A video module in the belly of a small drone makes 2 W, also while the drone stands still in air at 40 °C, and this part must bring that heat outside. The module, 30 x 30 mm, lies above it and touches it through a 12 x 12 mm soft pad at its centre. Both rest on four plastic posts, 3.7 mm across, on a 25 mm square, and 1.7 mm screws pass through into them. Taking the posts' tops as zero, the drone's outer skin lies from 3.5 to 4.6 mm below, with an opening 19.4 mm wide and 32.2 mm long fore and aft under the module. The ground is 7.6 mm below. Every gram counts; 50,000 a year.

Still air is the hard case, so what counts is surface that the outside air can reach. Fins of one constant section suit an extrusion in 6063, sawn to 31 mm, drilled and anodised black so that it also radiates.

The base is 31 mm square and only 0.9 mm thick, to save mass. Under it stand six fins, 5.6 mm high, tapering from 1.0 to 0.8 mm, at 3.5 mm pitch. Together they are 18.5 mm wide and pass the opening with 0.45 mm a side. Their tips end 2 mm above the ground.

Fins and the gaps between them give 26 cm². If all of it gave off 15 W/m²K by convection and radiation, 2 W / (0.0026 m² x 15) = about 51 K above the air, or 91 °C on the hottest day. In still air it doesn't: the gaps, 2.5 mm wide, face down and hold their warm air, and the fins radiate mostly at each other. What works is the outside of the block below the skin, 18.5 x 31 mm with a rim 1 mm high, or 6.7 cm². Even at 20 W/m²K that means 2 W / (0.00067 m² x 20) = about 150 K, unless the heat goes into the belly instead.

So this part does not bring 2 W outside while the drone stands, and longer fins would not either: even down to the ground they would show the air only 8.7 cm², for 2 W / (0.00087 m² x 20) = about 115 K. Its fins also stand 1 mm out of the belly, where a hand lifts the drone, and bare metal burns at a touch from about 65 °C, and in ten seconds from about 55 °C. No shape of this part cures that within the brief, so before it is made the lead engineer must choose between two ways. The first is a small blower that drives about 0.2 litres of outside air a second along the gaps and out again, also in flight, and a plastic tray, 1 mm thick, that closes the opening 0.3 mm under the fins' tips. The drone has neither yet. The tray keeps the air in the gaps and the hand off the metal, and clears the ground by 0.7 mm. The air warms by 9 K, and at about 40 W/m²K on the 25 cm² that it sweeps, the fins stay 2 W / (0.0025 m² x 40) = 20 K above it, near 69 °C on the hottest day; a prototype must prove it. Blower and tray add some 2 to 3 g, which the drone, now 249 g, must save elsewhere to stay under 250 g. The blower also needs room that the belly lacks: the positioning camera stands 4 mm ahead of the opening, the power button 2 mm behind it, and beside both the motors' leads pass 3 mm over the floor. Some of these must move.

The second way does without a blower. The module may then make only 0.00067 m² x 15 x 15 K = 0.15 W at standstill for fins at 55 °C. That all but switches it off until take-off, which the brief doesn't allow, and fins still hot from a flight need a slotted guard against the hand. Only the first way keeps to the 2 W, and it takes this part as it is.

Beside the fins, clear of them, four 2 mm holes take the module's screws.

CAD program (OpenSCAD, mm):

```openscad
// Heat spreader.

$fn = 96;
eps = 0.01;

VIDEO_Z = 7.6;
VIDEO_HOLES = [12.5, 12.5];
SPREADER = [31, 31];
SPREADER_T = 0.9;
SINK_FINS = 6;
SINK_PITCH = 3.5;
SINK_TIP = 2;
SIDES = [1, -1];
VIDEO_SCREWS = [for (dx = SIDES, dy = SIDES) [dx * VIDEO_HOLES[0], dy * VIDEO_HOLES[1]]];
SPREADER_HOLE = 2;

// Corners (x, z) of the extrusion: a base with tapered fins under it.
module spreader_section() {
    half = SPREADER[0] / 2;
    tip = SINK_TIP - VIDEO_Z;
    fins = [
        for (k = [0 : SINK_FINS - 1], p = [[-0.5, 0], [-0.4, tip], [0.4, tip], [0.5, 0]])
            [(k - (SINK_FINS - 1) / 2) * SINK_PITCH + p[0], p[1]]
    ];
    polygon(concat(
        [[-half, SPREADER_T], [-half, 0]],
        fins,
        [[half, 0], [half, SPREADER_T]]
    ));
}

module spreader() {
    difference() {
        rotate([90, 0, 0])
            linear_extrude(height = SPREADER[1], center = true)
                spreader_section();
        for (p = VIDEO_SCREWS)
            translate([p[0], p[1], -eps])
                cylinder(h = SPREADER_T + 2 * eps, d = SPREADER_HOLE);
    }
}

spreader();
```
